- Holds the two servos that form the middle link of a robot thumb.
- Datum: lower servo's output axis; z along the thumb.
- Servos: cases 23 x 12 mm, shafts pointing to the back, outputs at z = 0 and z = 40, case middles at z = 5.75 and 34.25. Ears are 1.2 mm thick and 5.5 mm below the case tops.
- Ear holes: pairs 7 mm apart at z = -8.5, 20 and 48.5. At z = 20 the upper servo's ear lies on the lower one's, under shared screws.
- 14 mm horns turn behind the cases, their undersides 2.4 mm above the case tops.
- Soft pads may be screwed on at the right, at z = 11.5 and 32.5. Two leads need an anchor at the lower left.
- Load: up to 0.39 N m bending the link front to back.
- Build rate: 10 a year.

Both servos drop in from the front and rest on their ears, so the simplest carrier is a plate with two windows. It is milled from 6061-T6, mostly from the front.

The windows leave 0.15 mm round each case. Because the inner ears are stacked, the upper servo sits 1.2 mm further forward, and a raised seat of that height supports its outer ear. All six ear holes are tapped M2 in the plate, so no nuts are needed.

At 3.8 mm the plate stays below the case tops and well clear of the horns. It is 15.6 mm wide, which leaves 1.65 mm beside each window. If those two strips took the 0.39 N m without help from the cases, they would see 390 / 7.9 = 49 MPa.

Two lugs on the right are tapped for the pads. A saddle on the left edge, cross-drilled 2.2 mm, takes the cable tie.

CAD program (CadQuery, mm):

```python
"""Thumb carrier."""

import cadquery as cq

SERVO_L = 23
SERVO_W = 12
SERVO_MID = 5.75                        # output axis to the middle of the case
EAR_TOP = 5.5
EAR_T = 1.2
EAR_PITCH, EAR_ACROSS = 28.5, 7
EAR_NEAR, EAR_FAR = EAR_PITCH / 2 - SERVO_MID, EAR_PITCH / 2 + SERVO_MID
SEAT_GAP = 0.15                         # round a servo case
PAIR_LENGTH = 2 * EAR_FAR               # between the outputs of two servos end to end, inner ears stacked
FLANK, FLANK_R = SERVO_W / 2 + SEAT_GAP, 1.05   # side and corner of a servo's pocket
THUMB_TOP = EAR_T / 2                   # the two case tops lie this far behind and before y = 0
CARRIER_Y, CARRIER_T, CARRIER_W, CARRIER_END = THUMB_TOP - EAR_TOP, 3.8, 15.6, 10.5
LUGS, LUG_W, LUG_OUT, LUG_FRONT, LUG_HOLE_Y, LUG_R = (11.5, 32.5), 5.4, 9, -9, -5, 2.5
SADDLE_H = 3.5
CARRIER_SADDLE_Z = -3
HUB_T = 1.6
TIE_T = 0.8
TIE_SPAN = 5.8
CLEAR_M2 = 2.2
TAP_D = 2
CORNER_R = 2.5


def across(y):
    """Sketch plane with x and z, at depth y; extrusions run toward the front, -y."""
    return cq.Workplane("XZ", origin=(0, y, 0))


def side(x):
    """Sketch plane with y and z, at x; extrusions run to the right."""
    return cq.Workplane("YZ", origin=(x, 0, 0))


EAR_SIDES = (-EAR_ACROSS / 2, EAR_ACROSS / 2)
SADDLE_W = TIE_SPAN - TIE_T
CASE_NEAR = SERVO_L / 2 - SERVO_MID + SEAT_GAP

half, low, high = CARRIER_W / 2, CARRIER_SADDLE_Z - SADDLE_W / 2, CARRIER_SADDLE_Z + SADDLE_W / 2
back = CARRIER_Y + CARRIER_T

plate = (
    across(CARRIER_Y)
    .center(0, PAIR_LENGTH / 2)
    .rect(CARRIER_W, PAIR_LENGTH + 2 * CARRIER_END)
    .extrude(-CARRIER_T)
    .edges("|Y")
    .fillet(CORNER_R)
)

# saddle for the tie, run 1 mm into the plate
saddle = (
    across(CARRIER_Y)
    .center(-half - (SADDLE_H - 1) / 2, CARRIER_SADDLE_Z)
    .rect(SADDLE_H + 1, SADDLE_W)
    .extrude(-CARRIER_T)
    .edges("|Y and <X")
    .fillet(0.5)
)
carrier = (
    plate.union(saddle)
    .edges("|Y")
    .filter(lambda e: abs(e.Center().x + half) < 0.01 and low - 0.1 < e.Center().z < high + 0.1)
    .fillet(FLANK_R)
)

# raised seat: the distal servo lies one ear higher
seat = (
    across(CARRIER_Y)
    .center(0, PAIR_LENGTH + (CASE_NEAR + CARRIER_END) / 2)
    .rect(CARRIER_W, CARRIER_END - CASE_NEAR)
    .extrude(EAR_T)
    .edges("|Y and >Z")
    .fillet(CORNER_R)
)

lugs = (
    side(FLANK)
    .pushPoints([((LUG_FRONT + back) / 2, z) for z in LUGS])
    .rect(back - LUG_FRONT, LUG_W)
    .extrude(LUG_OUT - FLANK)
    .edges("|X and <Y")
    .fillet(LUG_R)
)

pockets = (
    across(CARRIER_Y)
    .pushPoints([(0, SERVO_MID), (0, PAIR_LENGTH - SERVO_MID)])
    .rect(2 * FLANK, SERVO_L + 2 * SEAT_GAP)
    .extrude(-CARRIER_T)
    .edges("|Y")
    .fillet(FLANK_R)
)

ear_holes = (
    across(CARRIER_Y - EAR_T)
    .pushPoints([(x, z) for x in EAR_SIDES for z in (-EAR_NEAR, EAR_FAR, PAIR_LENGTH + EAR_NEAR)])
    .circle(TAP_D / 2)
    .extrude(-CARRIER_T - EAR_T)
)

lug_holes = (
    side(FLANK)
    .pushPoints([(LUG_HOLE_Y, z) for z in LUGS])
    .circle(TAP_D / 2)
    .extrude(LUG_OUT - FLANK)
)

# Way for a tie under the top of its saddle.
saddle_hole = (
    cq.Workplane("XY", origin=(-half - SADDLE_H + HUB_T + TIE_T / 2, CARRIER_Y + CARRIER_T / 2, low - 1))
    .circle(CLEAR_M2 / 2)
    .extrude(SADDLE_W + 2)
)

result = (
    carrier.union(seat)
    .union(lugs)
    .cut(pockets)
    .cut(ear_holes)
    .cut(lug_holes)
    .cut(saddle_hole)
)
```
